Near the top of each plate magazine, the two upright walls need a tie that keeps them from spreading. It also has to catch the carrying handle when that is folded down.

Use the point midway between the two fixing screws, on the walls' front faces, as datum: x outwards, y across, z up, in mm.

The walls offer flat faces from y ±53 to ±62. Each has an M3 standoff at y ±58, 4.2 in diameter and 1.5 proud, whose pan-head screw comes with a washer 7 in diameter. The handle's side arms pass at y ±67.4. Folded, its crossbar lies between x 17.6 and 19.6 with its lower edge at z 8, and it should rest there.

The handle weighs only 0.7 N, but people will also grab a full magazine by the tie: allow 40 N upwards at the middle. Plates pass behind it, so nothing may project inwards past the walls' faces. Yearly need: 800.

The tie has to join two faces and also reach 19.6 mm out to the handle. A strip folded into a hat does both. It is 2 mm 5052, 16 mm wide, laser-cut, folded, then drilled and anodised.

The hat's crown lies exactly under the folded crossbar, edge to edge, so the handle rests on it without a separate stop. The sides of the hat stand at y = ±49 to ±51. Their bends end at y = ±53, where the walls' faces begin, so the ears lie flat on the full width offered. The ears end at y = ±66, 1.4 mm inside the handle's arms.

The 4.8 mm holes fit over the standoffs with 0.3 mm all round. The sheet is 0.5 mm thicker than the standoffs are proud, so the screws clamp the strap and not the standoff.

Grabbed in the middle, the strap is stressed most where each side twists its ear: 3 x 20 N x 17.6 mm / (16 x 2²) = 17 N/mm².

The part in build123d (millimetres):

```python
"""Tie strap. The origin is the brief's datum and z is up, but outwards is -x."""

from build123d import *

SHAFT_W = 87.8
SHAFT_L = 129
CHANNEL_T = 2.5
CHANNEL_X, CHANNEL_Y = SHAFT_W / 2 + CHANNEL_T, SHAFT_L / 2 + CHANNEL_T
HANDLE_W = 16
HANDLE_T = 2
HANDLE_REACH = 66
STRAP_Y = 51
STRAP_SCREW_Y = 58
CUT = Mode.SUBTRACT
X = Vector(1, 0, 0)
SIDES = (-1, 1)


def outline(*corners, mode=Mode.ADD):
    """A polygon in the open sketch; a corner's third number is its radius."""
    anticlockwise = sum(a[0] * b[1] - a[1] * b[0] for a, b in zip(corners, corners[1:] + corners[:1])) > 0
    face = Face(Wire.make_polygon([c[:2] for c in corners[::1 if anticlockwise else -1]]))
    for x, y, r in (c for c in corners if c[2:] and c[2]):
        face = face.fillet_2d(r, [face.vertices().sort_by_distance((x, y, 0))[0]])
    add(face, mode=mode)


def mirrored(*half, flip=(1, -1)):
    """Corners, followed by their mirror images."""
    return [*half, *[(c[0] * flip[0], c[1] * flip[1], *c[2:]) for c in half[::-1]]]


def folded(t, *path):
    """The section of a sheet that lies left of a square-cornered path, bent at a radius of one thickness."""
    left = [(Vector(b) - Vector(a)).normalized().rotate(Axis.Z, 90) * t for a, b in zip(path, path[1:])]
    near, far = [], []
    for (x, y), a, b in zip(path, [Vector()] + left, left + [Vector()]):
        radii = {1: (2 * t, t), 0: (0, 0), -1: (t, 2 * t)}[round(a.cross(b).Z / t ** 2)]
        near.append((x, y, radii[0]))
        far.append((x + (a + b).X, y + (a + b).Y, radii[1]))
    outline(*near, *far[::-1])


def spots(points, way):
    """Places whose -z points along the way that a drill or screw goes in."""
    return [Location(Plane(p, z_dir=-way)) for p in points]


def disc(d, z0, z1, mode=Mode.ADD):
    with Locations((0, 0, (z0 + z1) / 2)):
        Cylinder(d / 2, abs(z1 - z0), mode=mode)


def holes(points, way, d, depth, counterbore=None, sink=0):
    with Locations(*spots(points, way)):
        disc(d, -depth, 0, CUT)
        if counterbore:
            disc(counterbore[0], -counterbore[1], 0, CUT)
        if sink:
            Cone(d / 2, sink / 2, (sink - d) / 2, align=(Align.CENTER, Align.CENTER, Align.MAX), mode=CUT)


with BuildPart() as strap:
    with BuildSketch():
        folded(HANDLE_T, *mirrored((0, 1 - CHANNEL_Y), (0, HANDLE_T - STRAP_Y), (CHANNEL_X - HANDLE_REACH + HANDLE_T, HANDLE_T - STRAP_Y)))
    extrude(amount=HANDLE_W / 2, both=True)
    holes([(0, s * STRAP_SCREW_Y) for s in SIDES], -X, 4.8, HANDLE_T)

result = strap.part
```
